At the tip of a palletizer's arm a toothed belt turns back round an idler. Please design what holds that idler and lets a fitter tension the belt from outside.

From the idler's axle: the arm's end plate, 8 thick, has its inside face 58 away toward the tip. Two M8×25 screws come through it, 18 above and below the axle's height. An arm web stands 31 from the belt's middle on one side. The idler is 40 wide and 69 across its flanges, and turns on a sleeve 17 in diameter and 44 long, which an M8×60 screw clamps.

The belt pulls with up to 1.8 kN in each run, so 3.6 kN on the axle. About 8 mm of take-up is wanted. Indoors, some dust, 20 a year.

The idler needs support on both sides and a back that two screws can draw toward the end plate. A U bent from 8 mm flat bar does both in one piece, without a weld. It is S235, zinc-plated.

The gap is 44, the sleeve's length, so the axle screw clamps both legs on the sleeve and leaves the idler 2 mm free on each side. One leg has a clearance hole and the other an M8 thread, so no nut is needed beside the web. The outside width is 60, which leaves 1 mm to the web.

The back's outer face lies 50 from the axle, 8 short of the end plate: that is the take-up. Its inner face clears the idler's flanges by 7.5.

The back bends between its screws and the legs: 1.8 kN × 26 mm = 47 N m. On 60 mm of height less two holes, 8 thick, that is about 100 MPa.

The part in build123d (millimetres):

```python
"""Idler fork."""

from build123d import *

CLEAR = {3: 3.4, 4: 4.5, 5: 5.5, 6: 6.6, 8: 9, 10: 11, 12: 13.5, 16: 17.5, 20: 22}  # ISO 273 clearance holes


def grid(us, vs):
    return [(u, v) for u in us for v in vs]


def both(size):
    return (-size, size)


ARM_END = -2040
IDLER_Y = -1982
FORK_T, FORK_GAP, FORK_SCREWS = 8, 44, grid((0,), both(18))
NORMALS = {"+x": (1, 0, 0), "-x": (-1, 0, 0), "+y": (0, 1, 0), "-y": (0, -1, 0), "+z": (0, 0, 1), "-z": (0, 0, -1)}
PLANES = {"x": Plane.YZ, "y": Plane.XZ, "z": Plane.XY}
ON_BASE = (Align.CENTER, Align.CENTER, Align.MIN)
CUT = Mode.SUBTRACT
ORIGIN = ((0, 0),)


def point(axis, at, u, v):
    """The point at that place along the axis; u and v are the other two coordinates, in the order x, y, z."""
    return {"x": (at, u, v), "y": (u, at, v), "z": (u, v, at)}[axis]


def spots(face, at, points=ORIGIN):
    """Places on a face such as "-y", each with its z pointing out of the face."""
    return [Plane(point(face[1], at, u, v), PLANES[face[1]].x_dir, NORMALS[face]).location for u, v in points]


def outline(*corners):
    """A polygon; a corner (u, v, r) is rounded."""
    with BuildSketch() as sketch:
        turning = sum(a[0] * b[1] - b[0] * a[1] for a, b in zip(corners, corners[1:] + corners[:1]))
        Polygon(*[c[:2] for c in corners[::1 if turning > 0 else -1]], align=None)
        for u, v, r in (c for c in corners if len(c) > 2 and c[2]):
            fillet(sketch.vertices().sort_by_distance((u, v, 0))[0], r)
    return sketch.sketch


def folded(t, r, *path):
    """The section of a folded sheet: one skin runs along the path, the metal lies to its left, and bends have the inside radius r."""
    ways = [(Vector(b) - Vector(a)).normalized() for a, b in zip(path, path[1:])]
    near, far = [], []
    for p, before, after in zip(path, ways[:1] + ways, ways + ways[-1:]):
        turn = before.cross(after).Z
        left = Vector(-before.Y - after.Y, before.X + after.X) * (t / (1 + before.dot(after)))
        radii = (0, 0) if abs(turn) < 1e-9 else (r + t, r) if turn > 0 else (r, r + t)
        near.append((*p, radii[0]))
        far.append((p[0] + left.X, p[1] + left.Y, radii[1]))
    return outline(*near, *far[::-1])


def slab(axis, span, sketch, mode=Mode.ADD):
    """Extrudes a sketch along the axis over the span."""
    extrude(Pos(point(axis, span[0], 0, 0)) * (PLANES[axis] * sketch), span[1] - span[0], NORMALS["+" + axis], mode=mode)


def disc(axis, span, d, points=ORIGIN, mode=Mode.ADD):
    with Locations(*spots("+" + axis, min(span), points)):
        Cylinder(d / 2, abs(span[1] - span[0]), align=ON_BASE, mode=mode)


def bore(axis, span, d, points=ORIGIN):
    disc(axis, span, d, points, CUT)


FORK_BACK = ARM_END + 8 - IDLER_Y

x = FORK_GAP / 2 + FORK_T
with BuildPart() as piece:
    slab("z", both(30), folded(FORK_T, FORK_T, (-x, 16), (-x, FORK_BACK), (x, FORK_BACK), (x, 16)))
    bore("x", (-x, 0), 8)
    bore("x", (0, x), CLEAR[8])
    bore("y", (FORK_BACK, FORK_BACK + FORK_T), 8, FORK_SCREWS)

result = piece.part
```
